On a 100 mm ball-shaped robot wheel, this cap closes the outer pole and passes the drive from the motor to the hub and to the rubber tread. Measure along the axle from the ball's centre. The hub ends 34 mm out, 50 mm across, with a 37.5 mm bore and four M2.5 threads, 8 mm deep, on a 43 mm circle. The motor's coupling is 13 mm thick with two flats 8 mm apart; its flats begin at 31 mm and end at 38 mm. It brings up to 3 N m and must carry no side load. The tread is a rubber sleeve, cast to the shape of hub and cap but 0.8 mm smaller across; it is stretched over them, and must not slip round. The outer edge of its lip is 40 mm across, 45.8 mm out. The axle can lean to 83° from level, and metal must never touch the floor. Eight a year, and treads are changed often.

One piece has to centre, drive and hide itself from the floor. I turn it from 6061 bar and mill the flats and slot.

A short 37.45 mm spigot centres it in the hub. The slot is 8.1 mm wide but 20 mm long, against the coupling's 13 mm, so the coupling floats along it. They engage over 6.5 mm. Across the slot there is 0.1 mm of play, but the torque uses it up: the coupling turns until a corner bears. If the two are out of line across the slot, that one corner, 5.1 mm from the middle, pushes the coupling sideways with up to 3000 / 5.1 = 590 N. So the cap as drawn misses the need for no side load. A loose block must go between them: the coupling slides in a slot in the block, and the block slides in a wider slot in the cap, at right angles to the first.

The flange is 50 mm round with four flats 44 mm apart. The rubber closes over the flats and cannot turn. Four M2.5 screws sit on the flange's corners, sunk below the surface and covered by the tread.

The visible dome is 37 mm across and ends 45.5 mm out, inside the lip. At 83° the wheel rests on the lip's edge, 20 mm from the axle. The dome's flat, 6 mm from the axle, then clears the floor by 14 × sin 7° + 0.3 = 2 mm.

The part in build123d (millimetres):

```python
"""Hub cap. Its dome shows at the ball's outer pole, its flange and screws lie under the tread, and a slot in its spigot takes the drive.
z runs along the axle from the ball's centre toward the motor, so places further out have a negative z."""

from math import cos, radians, sin
from typing import NamedTuple
from build123d import *

LEAD = 0.3  # lead-in on seats, spigots and shaft ends
CLEAR = {2: 2.4, 2.5: 2.9, 3: 3.4, 4: 4.5, 5: 5.5}
COUNTERBORE = {2: 4.3, 2.5: 5, 3: 6, 4: 7.5, 5: 9}
N7 = 0.02  # off the hub's seat for a bearing's outer ring


class Holes(NamedTuple):
    """Like holes whose mouths lie in one plane; they go in against its normal."""
    plane: Plane
    spots: list
    d: float
    depth: float


class Turned(NamedTuple):
    """A stepped contour along z: where it starts, (diameter, end) for each step, and the blend at the foot of high shoulders."""
    start: float
    steps: list
    blend: float = 0


def polar(r, angle):
    return r * cos(radians(angle)), r * sin(radians(angle))


def ring_of(d, count, first=0):
    return [polar(d / 2, first + 360 * k / count) for k in range(count)]


def above(z):
    return Plane.XY.offset(z)


def below(z):
    """Looking up: x stays, y is turned round."""
    return Plane((0, 0, z), (1, 0, 0), (0, 0, -1))


BALL_FACE = 42
INNER_BEARING_Z = 33
OUTER_BEARING_Z = -18
WHEEL_BEARING_W = 7
HUB_D = 50
HUB_END = -34
HUB_CAP_FLANGE, HUB_CAP_FLATS = HUB_END - 5, 44
HUB_CAP_D = 37
CAP_RIM = -43
CAP_CROWN = -45.5
CAP_POLE = 6
CAP_DOME_R = 60
HUB_BORE = Turned(HUB_END, [(37.5, OUTER_BEARING_Z), (37 - N7, OUTER_BEARING_Z + WHEEL_BEARING_W), (34, OUTER_BEARING_Z + WHEEL_BEARING_W + 3),
                            (45, INNER_BEARING_Z - 3), (40, INNER_BEARING_Z), (42 - N7, BALL_FACE)])
HUB_SCREWS = ring_of(43, 4, 45)
COUPLING_Z = (OUTER_BEARING_Z - 20, OUTER_BEARING_Z - 0.5)
COUPLING_FLATS = 8
COUPLING_TANG = 7
CAP_FACE, CAP_SLOT = COUPLING_Z[0] + COUPLING_TANG - 0.5, (20, COUPLING_FLATS + 0.1)
HUB_CAP_HOLES = Holes(below(HUB_CAP_FLANGE), HUB_SCREWS, CLEAR[2.5], HUB_END - HUB_CAP_FLANGE)
HUB_CAP_HEADS = Holes(below(HUB_CAP_FLANGE), HUB_SCREWS, COUNTERBORE[2.5], 3)


def drill(holes, lead=0):
    """Cuts plain holes in the part being built, with a lead-in at each mouth if one is asked for."""
    with Locations(holes.plane), Locations(*holes.spots):
        Cylinder(holes.d / 2, holes.depth, align=(Align.CENTER, Align.CENTER, Align.MAX), mode=Mode.SUBTRACT)
        if lead:
            Cone(holes.d / 2 - lead, holes.d / 2 + lead, 2 * lead, align=(Align.CENTER, Align.CENTER, Align.MAX), mode=Mode.SUBTRACT)


def contour(turned, inside=False):
    """(r, z) along a stepped contour, with a lead-in on each corner that stands out."""
    way, z, points = -1 if inside else 1, turned.start, []
    radii = [d / 2 for d, _ in turned.steps]
    for k, (d, end) in enumerate(turned.steps):
        r = d / 2
        first, last = (not 0 <= n < len(radii) or way * (r - radii[n]) > 1.5 * LEAD for n in (k - 1, k + 1))
        foot, head = (turned.blend * (0 <= n < len(radii) and radii[n] - r > 3 * turned.blend) for n in (k - 1, k + 1))
        points += [(r - way * LEAD, z), (r, z + LEAD)] if first else [(r + foot, z), (r, z + foot)] if foot else [(r, z)]
        points += [(r, end - LEAD), (r - way * LEAD, end)] if last else [(r, end - head), (r + head, end)] if head else [(r, end)]
        z = end
    return points


HUB_CAP_INSIDE = Turned(HUB_END, [(HUB_BORE.steps[0][0] - 0.05, CAP_FACE)])


def cap_flange(less=0):
    """Round with four flats, smaller by so much across."""
    with BuildSketch(above(HUB_CAP_FLANGE)) as sketch:
        Circle((HUB_D - less) / 2)
        Rectangle(HUB_CAP_FLATS - less, HUB_CAP_FLATS - less, mode=Mode.INTERSECT)
    return sketch.sketch


pole, rim = (CAP_POLE, CAP_CROWN), (HUB_CAP_D / 2, CAP_RIM)
with BuildPart() as cap:
    with BuildSketch(Plane.XZ):
        with BuildLine():
            RadiusArc(pole, rim, -CAP_DOME_R)
            Polyline(rim, (HUB_CAP_D / 2, HUB_END), (HUB_CAP_INSIDE.steps[0][0] / 2, HUB_END), *contour(HUB_CAP_INSIDE)[2:], (0, CAP_FACE), (0, CAP_CROWN),
                     pole)
        make_face()
    revolve()
    extrude(cap_flange(), amount=HUB_END - HUB_CAP_FLANGE)
    drill(HUB_CAP_HOLES)
    drill(HUB_CAP_HEADS)
    with BuildSketch(above(CAP_FACE)):
        SlotOverall(*CAP_SLOT, rotation=90)
    extrude(amount=-COUPLING_TANG, mode=Mode.SUBTRACT)

result = cap.part
```
